A sensor's lead, 3 mm across, runs up the back of a drone's landing leg and must not flap in the rotors' wash or catch on crops. The leg is a smooth anodised aluminium tube of 18 mm diameter that may not be drilled for this, and three holders along it keep the lead 12 mm from the leg's axis. It should be possible to press the lead in and pull it out by hand for repairs, in the wet and after contact with spray chemicals. The maker needs 450 a year.

With no holes allowed in the leg, the clip is bonded on. Its back is hollowed to a 9.1 mm radius, which fits the tube with 0.1 mm for adhesive, and it is 12 mm long to give the bond some area.

PA12 is tough, and bears water and most spray chemicals. At 450 a year the clips are sintered from powder, many in one build, and need no mould.

The lead lies in a 3.2 mm hole centred 12 mm from the leg's axis, with 1.3 mm of plastic between hole and leg. A mouth 2.4 mm wide opens away from the leg. The 3 mm lead has to squeeze through it, 0.3 mm a side, and then stays put until it is pulled. The block is 8 mm wide, so 2.4 mm stands at each side of the hole, and its corners are rounded to 1 mm. Jaws so thick, and only 3 mm long from the hole's middle, hardly spring: it is the lead's rubber jacket that gives in the mouth.

The part in build123d (millimetres):

```python
"""Lead clip. It is bonded to the leg, which runs along z, and the lead is pressed into it from +x."""

from build123d import *

SIGNAL_D = 3
SEAT_BOND = 0.1
LEG_D = 18
CRADLE_FOOT = 6
LEAD_CLIP = (9, 8, 12)
LEAD_CLIP_R = 12
LEAD_CLIP_MOUTH = 2.4
X = Vector(1, 0, 0)
CUT = Mode.SUBTRACT

with BuildPart() as clip:
    with BuildSketch():
        with Locations(X * (CRADLE_FOOT + LEAD_CLIP[0] / 2)):
            RectangleRounded(*LEAD_CLIP[:2], 1)
        Circle(LEG_D / 2 + SEAT_BOND, mode=CUT)
        with Locations(X * LEAD_CLIP_R):
            Circle(SIGNAL_D / 2 + 0.1, mode=CUT)
            Rectangle(LEAD_CLIP[0], LEAD_CLIP_MOUTH, align=(Align.MIN, Align.CENTER), mode=CUT)
    extrude(amount=LEAD_CLIP[2] / 2, both=True)

result = clip.part
```
